Each phase of a 400 V supply arrives from above on two 240 mm2 cables and needs a landing that leads 687 A on to the breaker. The lower joint is the datum: there an M12 bolt clamps a copper spacer 35 mm across to the landing's front. An insulating comb supports the landing from behind, from 11 to 29 mm above the datum, in a seat 50.4 mm wide and 10 mm deep. The two cable lugs share one M12 bolt, and their palms end 20 mm below it. All bolts are tightened from the front, since nobody can reach the back, where 50 mm are free. Make 1800 a year.

I cut the pad from 50 x 10 mm copper bar, which drops into the comb's seat with 0.4 mm of play and lies flush with its front. It is drilled and tinned.

As the back is out of reach, both joints get self-clinching M12 nuts, pressed in from behind. Their shanks need 17 mm holes. At a hole the section is 33 x 10 mm, so 687 A gives 2.1 A/mm2, and 1.4 in the full bar.

The nuts also set the pitch. Their bodies are 20.6 mm across and must clear the comb, so the upper hole cannot sit lower than 39.3 mm. I put it at 40. There the lug palms end 20 mm above the datum, clear of the spacer's edge at 17.5.

The bar runs 20 mm past each hole, which makes it 80 mm long and backs the whole spacer.

The model, in FreeCAD:

```python
"""Incoming pad, lying on its back: x runs up the pad from the lower joint, and its front is z = 10."""

import FreeCAD as App
import Part
from FreeCAD import Vector

BAR_T = 10
BAR_END = 20
PAD_W, PAD_HOLES = 50, (0, 40)  # two lugs of 240 mm2 lie back to back under the upper bolt, on the pad's front and 241 below the plate through which the cables enter
CLINCH = {5: ((8.7, 2), (6.4, 0.9)), 6: ((11, 4), (8.7, 0.9)), 10: ((17.4, 7.5), (14, 2.2)), 12: ((20.6, 8.5), (17, 3))}  # self-clinching nuts: body and shank

w = PAD_W
t = BAR_T
start = -BAR_END
end = PAD_HOLES[-1] + BAR_END
holes = {CLINCH[12][1][0]: PAD_HOLES}

part = Part.makeBox(end - start, w, t, Vector(start, -w / 2, 0))
for d, places in holes.items():
    for x in places:
        part = part.cut(Part.makeCylinder(d / 2, t, Vector(x, 0, 0)))

result = part
Part.show(result)
```
